- Keeps the heel of a patient's shoe in place on the foot plate of a walking trainer.
- Datum: the plate's top face, below the ankle axis; x forward, z up.
- Plate: aluminium 5052, 104 mm wide, its heel end at x = −72 with 44 mm corners. The part is fixed permanently to it.
- Shoe: it stands on a sensor insole 90 mm wide, whose 4 mm lead leaves at the middle of the heel, on the plate.
- Instep strap: held on the outside of each flank by two 4 mm rivets, at x = 42, z = 23.7 and x = 49.7, z = 32.9. It pulls upward and forward, 40° from the vertical, with about 60 N a side.
- Street shoes, wet cleaning.
- Number needed: 300 a year.

A strip bent into a U does the whole job: it stops the heel behind and at the sides, and its ends hold the strap. I cut it from 3.04 mm sheet of 5052-H32, the plate's own alloy, because the two are welded together.

Inside, the cup is 94 mm wide, 2 mm clear of the insole on either side. The bends have a 40 mm inside radius, which follows the heel. Outside it measures 100 mm, so the plate stands out 2 mm beyond each flank and gives the weld a ledge.

The strip is 40 mm high and runs forward to x = 56, which leaves metal round both rivet holes: about 4 mm to the front edge and 5 mm to the top. The holes are 4.2 mm. At the back a notch 8 mm wide and 6 mm high lets the insole's lead out.

The strap leaves the cup right over the two upper front corners: the line through its rivets crosses the top edge at x = 55.7, only 0.3 mm from the end of the strip. Square corners would chafe the strap there and could cut a hand, so both are rounded to 5 mm, which still leaves 4 mm of metal round the upper holes. The top and front edges are broken by 0.5 mm. The notch and the rivet holes get the same break with a deburring tool after cutting; only the lower edges, which stand on the plate for welding, stay square.

The model, in FreeCAD:

```python
"""Heel cup."""

import FreeCAD as App
import Part
from FreeCAD import Vector

THIN_D = 4
SOLE_X = (-72, 165)
HEEL_Y = 48.5
HEEL_FRONT = 56
HEEL_BACK = -69
HEEL_T = 3.04
HEEL_BEND = 40  # inside radius
INSTEP_Y = 52
HEEL_H = 40
HEEL_R, HEEL_EDGE = 5, 0.5  # upper front corners, under the strap, and the break of the edges; that of notch and rivet holes is not drawn
INSTEP_LEAN = 40
INSTEP_ROOT, INSTEP_RIVETS, RIVET_D = (33, 13), (14, 26), 4  # along the strap


def block(x, y, z):
    """A box between pairs of coordinates."""
    return Part.makeBox(x[1] - x[0], y[1] - y[0], z[1] - z[0], Vector(x[0], y[0], z[0]))


def about(half, middle=0):
    return (middle - half, middle + half)


def heel_block(offset, front, r):
    """A block as high as the cup, offset from the middle line of its band, with the two upright edges at the back rounded."""
    back = HEEL_BACK - offset
    box = block((back, front), about(HEEL_Y + offset), (0, HEEL_H))
    edges = [e for e in box.Edges if abs(e.CenterOfMass.x - back) < 0.01 and abs(e.CenterOfMass.z - HEEL_H / 2) < 0.01]
    return box.makeFillet(r, edges)


INSTEP_FRAME = App.Placement(Vector(INSTEP_ROOT[0], 0, INSTEP_ROOT[1]), App.Rotation(Vector(0, 1, 0), INSTEP_LEAN))
HEEL_RIVETS = [INSTEP_FRAME.multVec(Vector(0, 0, s)) for s in INSTEP_RIVETS]

outside = heel_block(HEEL_T / 2, HEEL_FRONT, HEEL_BEND + HEEL_T)
inside = heel_block(-HEEL_T / 2, HEEL_FRONT + 10, HEEL_BEND)
cup = outside.cut(inside)

corners = [e for e in cup.Edges if abs(e.CenterOfMass.x - HEEL_FRONT) < 0.01 and abs(e.CenterOfMass.z - HEEL_H) < 0.01]
cup = cup.makeFillet(HEEL_R, corners)

# from the bends, the chamfer runs on along the top and down both fronts
bends = [e for e in cup.Edges if isinstance(e.Curve, Part.Circle) and abs(e.CenterOfMass.z - HEEL_H) < 0.01]
cup = cup.makeChamfer(HEEL_EDGE, bends)

for p in HEEL_RIVETS:
    cup = cup.cut(Part.makeCylinder((RIVET_D + 0.2) / 2, 2 * INSTEP_Y, Vector(p.x, -INSTEP_Y, p.z), Vector(0, 1, 0)))
cup = cup.cut(block((SOLE_X[0], SOLE_X[0] + 8), about(THIN_D), (0, THIN_D + 2)))  # way for the insole's lead

result = cup
Part.show(result)
```
